Round each of the two deck hatches of an outdoor robot, something must stop the lid's screws from crushing the foam seal. The hatch opening is 260 × 330 mm with 8 mm corners. The seal lies directly round it, 5.5 mm wide and 3 mm thick when free, and keeps water out best when squeezed by about a third. The lid above measures 300 × 370 mm. Its twelve M5 screws stand, from the hatch's middle, 143 mm to each side at 50 and 150 mm fore and aft, and 178 mm fore and aft at 50 mm to each side. The robot is hosed down after use. Eighty pieces a year are needed.

A hard stop as thick as the squeezed seal does the job: 2 mm against 3 mm of foam is a squeeze of one third, however hard the screws are pulled. I cut it from 2 mm 5052 sheet by laser and anodise it, as a coating's uneven thickness would add to the gap.

The outside follows the lid, 300 × 370 mm with 14 mm corners. The inside is 271.8 × 341.8 mm, which leaves the foam 0.4 mm all round. The ring is then 14.1 mm wide. The 5.5 mm screw holes sit nearly in its middle, with just over 4 mm of metal on either side, so each screw clamps solid metal and can't bend the lid down onto the seal.

The model, in FreeCAD:

```python
"""Lid frame."""

import FreeCAD as App
import Part
from FreeCAD import Vector

SIDES = (-1, 1)
CLEAR = {3: 3.4, 4: 4.5, 5: 5.5, 6: 6.6, 8: 9, 10: 11}
GASKET_T = 2
FOAM_T, GASKET_W = 3, 5.5  # foam gaskets are drawn at their free thickness; a frame round each stops the screws at GASKET_T
HATCH_W = 260
HATCH_L = 330
HATCH_R = 8
LID_LAP = 20
LID_SCREWS = [(s * 143, y) for s in SIDES for y in (-150, -50, 50, 150)] + [(x, s * 178) for s in SIDES for x in (-50, 50)]


def block(width, length, height, radius):
    """A box centred on the Z axis, standing on z = 0, with its upright edges rounded."""
    box = Part.makeBox(width, length, height, Vector(-width / 2, -length / 2, 0))
    return box.makeFillet(radius, [e for e in box.Edges if e.BoundBox.ZLength > height / 2])


def gasket_room(width, length, radius, play=0.4):
    """What the gasket round an opening takes up."""
    margin = GASKET_W + play
    return block(width + 2 * margin, length + 2 * margin, FOAM_T, radius + margin)


def hatch_cover(thickness):
    cover = block(HATCH_W + 2 * LID_LAP, HATCH_L + 2 * LID_LAP, thickness, 14)
    holes = [Part.makeCylinder(CLEAR[5] / 2, thickness, Vector(x, y, 0)) for x, y in LID_SCREWS]
    return cover.cut(holes)


frame = hatch_cover(GASKET_T).cut(gasket_room(HATCH_W, HATCH_L, HATCH_R))

result = frame
Part.show(result)
```
